All positions are in mm from the centre.

- It joins a robot arm to the flat top of a cart.
- Cart: eight M8 threads at x = ±132, y = ±80 and ±132. The screw heads mustn't stand out.
- Arm: a foot 224 square with four M12×40 screws at (±97.5, ±97.5). They pass 24.5 mm of foot and washer first.
- Two 8 mm pins, 20 long, a round one at (104, −72) and a diamond pin at (−104, 72), bring the foot back to its place. They stay on the cart side when the arm is lifted off, and may stand out 8 mm.
- Load: 560 N m of tilting, 484 N m of twist, and 65 kg.
- Cart top: 320 square is free. Dry hall; hands reach the edges.
- 600 a year.

Two screw patterns that don't match are joined by a flat plate, here 300 mm square and 20 mm thick, milled from 6061-T6 and anodised.

The thickness comes from the M12 threads. A 40 mm screw leaves 40 − 24.5 = 15.5 mm in the plate, 1.3 diameters, and the thread runs right through. Tilting over a corner puts 560 / (0.195 × √2) = 2.0 kN on one of them. On the cart side, when the arm tilts sideways, the four screws at one edge share 560 / 0.264 = 2.1 kN.

The M8 heads sit in counterbores 14 mm wide and 9 mm deep, 1 mm below the surface. They lie outside the 224 mm foot, so the plate can be bolted down or removed by itself.

The pin holes are reamed 12 mm deep in the same set-up as the counterbores, and the pins are pressed in. The diamond pin's two lands stand across the line between the pins, so that it takes up 0.07 mm either way in their distance. The top's outer edge and the counterbores are broken by 0.3 mm for the hands.

The part in CadQuery (millimetres):

```python
"""Mounting plate."""

import cadquery as cq

EDGE_BREAK = 0.3  # where a hand meets a milled edge
PLATE_SIDE, PLATE_THICK = 300, 20
FOOT_PITCH = 195
FOOT_DOWELS, FOOT_DOWEL, DOWEL_SEAT = [(104, -72), (-104, 72)], (8, 20), 12  # they stand in the plate, and bring the arm back to its taught points
PLATE_BOLTS = [(x, y) for x in (-132, 132) for y in (-132, -80, 80, 132)]
CLEARANCE = {8: 9}

plate = (
    cq.Workplane("XY")
    .box(PLATE_SIDE, PLATE_SIDE, PLATE_THICK, centered=(True, True, False))
    .edges("|Z").fillet(2)
    .faces(">Z").edges().chamfer(EDGE_BREAK)
)

result = (
    plate
    .faces(">Z").workplane(origin=(0, 0, PLATE_THICK)).tag("top")
    # tapped holes for the foot
    .rarray(FOOT_PITCH, FOOT_PITCH, 2, 2).hole(12)
    # counterbored holes for the plate bolts
    .workplaneFromTagged("top")
    .pushPoints(PLATE_BOLTS).cboreHole(CLEARANCE[8], 14, 9)
    # reamed dowel seats, and the drill that goes before the reamer
    .workplaneFromTagged("top")
    .pushPoints(FOOT_DOWELS).hole(FOOT_DOWEL[0], DOWEL_SEAT)
    .workplaneFromTagged("top")
    .pushPoints(FOOT_DOWELS).hole(FOOT_DOWEL[0] - 0.2, DOWEL_SEAT + 1)
    # counterbore rims
    .faces(">Z").edges(cq.selectors.RadiusNthSelector(-1)).chamfer(EDGE_BREAK)
)
```
